We need the corner upright for the frame that carries a slope mower's covers. Take the top of its foot plate as zero. The upright stands on that plate and rises plumb. At the top it meets a 30 mm square roof rail, which climbs toward the machine's middle at 8.5 degrees; the two centre lines cross 263.6 mm up. The joint should be closed, with no open tube end.

Side panels are held by M6 x 35 screws that enter squarely from the machine's side, 43 and 241 mm up, on the centre line. There is no reaching behind for a nut.

If the 290 kg machine rolls onto its covers, count on a quarter of its weight, 711 N, at the top in any direction. It works outdoors, in wet grass. Four per machine, 1,200 a year.

The roof rail sets the section: a 30 mm square tube meets it flush. Post and rail enclose 98.5 degrees, so each is cut at half of that, which is 40.75 degrees from square. The mitre closes both tubes and gives a weld all round. The foot end is cut square.

With 711 N sideways at the top, the foot sees 711 x 0.264 = 188 N m. A 3 mm wall gives a section modulus of about 1,900 mm³ in the worst direction, across the corners, so the stress is 99 MPa, less than half of what S235 yields at.

The wall also has to hold the screws. Each M6 hole goes through both flanks and is tapped in both, so a screw has two lots of 3 mm of thread and needs no nut. Both are cut in one pass with a long nut tap, whose thread still turns in the first flank when it reaches the second, 24 mm further on. With a common short tap the two threads can be out of step, and the screw jams at the second. The tube is sawn, welded, then tapped, so that welding can't spoil the threads, and powder coated with the threads masked.

The part in FreeCAD (millimetres):

```python
"""Post, drawn lying down: its foot is at y = 0, its top points to +y, and its longer face, which looks away from the machine's middle, to +z."""

import math
import FreeCAD as App
import Part
from FreeCAD import Vector

PLATE = 4
TUBE = 40
FRAME_Z = 290
FRAME_TOP = FRAME_Z + TUBE / 2
POST, POST_R, POST_WALL = 30, 4, 3
ROOF, ROOF_ANGLE = 680, 8.5  # ridge of the top rails, and their fall each way
FALL = math.tan(math.radians(ROOF_ANGLE))
POST_Y = 583.5
POST_FOOT = FRAME_TOP + PLATE
RIDGE = ROOF - POST / 2 / math.cos(math.radians(ROOF_ANGLE))  # of the rails' centre line
POST_L = RIDGE - POST_Y * FALL - POST_FOOT
CORNER_MITRE = (90 - ROOF_ANGLE) / 2
POST_SCREWS_Z = (357, 555)


def rounded_bar(size, length, r):
    """A square bar along +y, with its long edges rounded."""
    bar = Part.makeBox(size, length, size, Vector(-size / 2, 0, -size / 2))
    return bar.makeFillet(r, [e for e in bar.Edges if e.BoundBox.YLength > length / 2])


def square_tube(size, wall, r, length):
    return rounded_bar(size, length, r).cut(rounded_bar(size - 2 * wall, length, r - wall))


length = POST_L
end = CORNER_MITRE
holes = [z - POST_FOOT for z in POST_SCREWS_Z]

b = POST * math.tan(math.radians(end))
tube = square_tube(POST, POST_WALL, POST_R, length + POST)

# mitre at the top
points = [(length - b, -POST), (length + 2 * POST, -POST), (length + 2 * POST, POST), (length + b, POST)]
profile = Part.makePolygon([Vector(-POST, y, z) for y, z in points + points[:1]])
waste = Part.Face(profile).extrude(Vector(2 * POST, 0, 0))

screws = [Part.makeCylinder(6 / 2, 2 * POST, Vector(-POST, y, 0), Vector(1, 0, 0)) for y in holes]

result = tube.cut(waste)
for screw in screws:
    result = result.cut(screw)
Part.show(result)
```
